- Carries roll motion through a robot's forearm, from a reducer to the wrist fork, with wiring inside.
- Datum: reducer output face, z forward.
- Reducer: 72 mm ring, eight M3 on 65 mm, 3 mm pin at radius 32.5, midway between two screws. Its 54 mm pilot stands 3 mm proud, followed by a sleeve flange of the same size, 4 mm thick.
- Front bearing: 55 × 72 × 9, from z 326 to 335.
- Wrist fork: 55 mm seat ending at z 340; six M5 on 44 mm, 5 mm pin at radius 22, midway between two screws and, seen from the front, a quarter turn anticlockwise from the reducer's pin.
- The forearm tube slides on from the front afterwards. Its smallest opening is 67 mm.
- The reducer screws are tightened from the front with a 6 mm driver.
- Wiring passes through the middle, into a 32 mm hole in the fork that must stay fully open.
- Load: 55 N·m torque, about 43 N·m bending at the bearing.
- 600 a year.

Wiring wants 32 mm inside, so the middle is a tube of 42 mm outside diameter. Under 55 N·m its shear stress is 55,000 × 21 / 202,500 = 5.7 MPa, and bending adds about 9 MPa. Aluminium 6061-T6 is ample and keeps the forearm light. It is turned from hollow bar.

The rear flange is 72 mm across and 14 mm thick. A 54 mm recess, 7 mm deep, takes the reducer's pilot and the sleeve flange.

Near the front, a 58 mm collar gives the bearing its shoulder. It passes the tube's 67 mm opening. It also leaves a 6 mm driver a straight path to the M3 screws: 32.5 − 3 = 29.5 mm, against the collar's 29 mm radius.

The M5 holes are tapped 15.5 mm deep. The collar surrounds their inner ends, which would break out of the 42 mm tube.

The part in FreeCAD (millimetres):

```python
"""J4 shaft. The reducer's output face, the brief's datum, lies at z = 102 here."""

import math
import FreeCAD as App
import Part
from FreeCAD import Vector

FOREARM_LENGTH = 650
TIGHT = 0.009
LEAD = 0.5  # lead-in chamfer
TUBE_FRONT = 438
FORK_REAR = 210
BEARING_BORE, BEARING_WIDTH = 55, 9  # 6811
REDUCER_LENGTH, REDUCER_INNER_D = 36, 72
J4_PILOT = 54
J4_SEAT = 66
J4_SHAFT_D, J4_SHAFT_BORE, J4_COLLAR = 42, 32, 58  # a 6 mm driver passes the collar
OUTPUT_PCD, FORK_PCD = 65, 44
DRILL_POINT = 140
J4_PIN = (0, 22)
DIAMOND_SHANK = 5.2
NOSE_SEAT = TUBE_FRONT - BEARING_WIDTH - 1
FORK_SEAT = FORK_REAR - 2
J4_FACE, J4_END = J4_SEAT + REDUCER_LENGTH, FOREARM_LENGTH - FORK_SEAT
J4_FLANGE, J4_OUTPUT_PIN = 14, (OUTPUT_PCD / 2, 0)
UP, DOWN = Vector(0, 0, 1), Vector(0, 0, -1)


def polar(r, angle):
    return r * math.cos(math.radians(angle)), r * math.sin(math.radians(angle))


def circle_of(pcd, count, phase):
    return [polar(pcd / 2, phase + k * 360 / count) for k in range(count)]


def turned(d, start, end):
    return Part.makeCylinder(d / 2, end - start, Vector(0, 0, start))


def blind_hole(point, top, way, d, depth, drill, deep):
    """A hole of diameter d to depth, on a drilled hole that is full to deep and ends in the drill's point."""
    mouth = Vector(*point, top)
    full = Part.makeCylinder(d / 2, depth + 1, mouth - way, way)
    pilot = Part.makeCylinder(drill / 2, deep - depth, mouth + way * depth, way)
    tip = Part.makeCone(drill / 2, 0, drill / 2 / math.tan(math.radians(DRILL_POINT / 2)), mouth + way * deep, way)
    return full.multiFuse([pilot, tip])


nose_d = BEARING_BORE + TIGHT
shaft = turned(REDUCER_INNER_D, J4_FACE, J4_FACE + J4_FLANGE).multiFuse([
    turned(J4_SHAFT_D, J4_FACE + J4_FLANGE, NOSE_SEAT - 8),
    turned(J4_COLLAR, NOSE_SEAT - 8, NOSE_SEAT),
    turned(nose_d, NOSE_SEAT, J4_END),
])
shaft = shaft.cut(turned(J4_PILOT, J4_FACE - 1, J4_FACE + 7))
shaft = shaft.cut(turned(J4_SHAFT_BORE, J4_FACE - 1, J4_END + 1)).removeSplitter()

# every outside corner is chamfered: diameter, z
corners = [
    (REDUCER_INNER_D, J4_FACE), (REDUCER_INNER_D, J4_FACE + J4_FLANGE),
    (J4_COLLAR, NOSE_SEAT - 8), (J4_COLLAR, NOSE_SEAT),
    (nose_d, J4_END),
    (J4_PILOT, J4_FACE),
    (J4_SHAFT_BORE, J4_FACE + 7), (J4_SHAFT_BORE, J4_END),
]
edges = [e for e in shaft.Edges if isinstance(e.Curve, Part.Circle)
         and any(abs(e.Curve.Radius - d / 2) < 1e-4 and abs(e.Curve.Center.z - z) < 1e-4 for d, z in corners)]
shaft = shaft.makeChamfer(LEAD, edges)

# J4 output: M3 clearance holes right through the flange
holes = [Part.makeCylinder(3.4 / 2, J4_FLANGE + 2, Vector(x, y, J4_FACE - 1)) for x, y in circle_of(OUTPUT_PCD, 8, 22.5)]
# reducer dowel
holes.append(blind_hole(J4_OUTPUT_PIN, J4_FACE, UP, 3, DIAMOND_SHANK, 2.8, DIAMOND_SHANK + 0.6))
# fork: M5 tapped holes
holes += [blind_hole(p, J4_END, DOWN, 5, 15.5, 4.2, 15.5 + 3 * 0.8) for p in circle_of(FORK_PCD, 6, 0)]
# dowel
holes.append(blind_hole(J4_PIN, J4_END, DOWN, 5, 6, 4.8, 6 + 0.6))

for hole in holes:
    shaft = shaft.cut(hole)

result = shaft
Part.show(result)
```
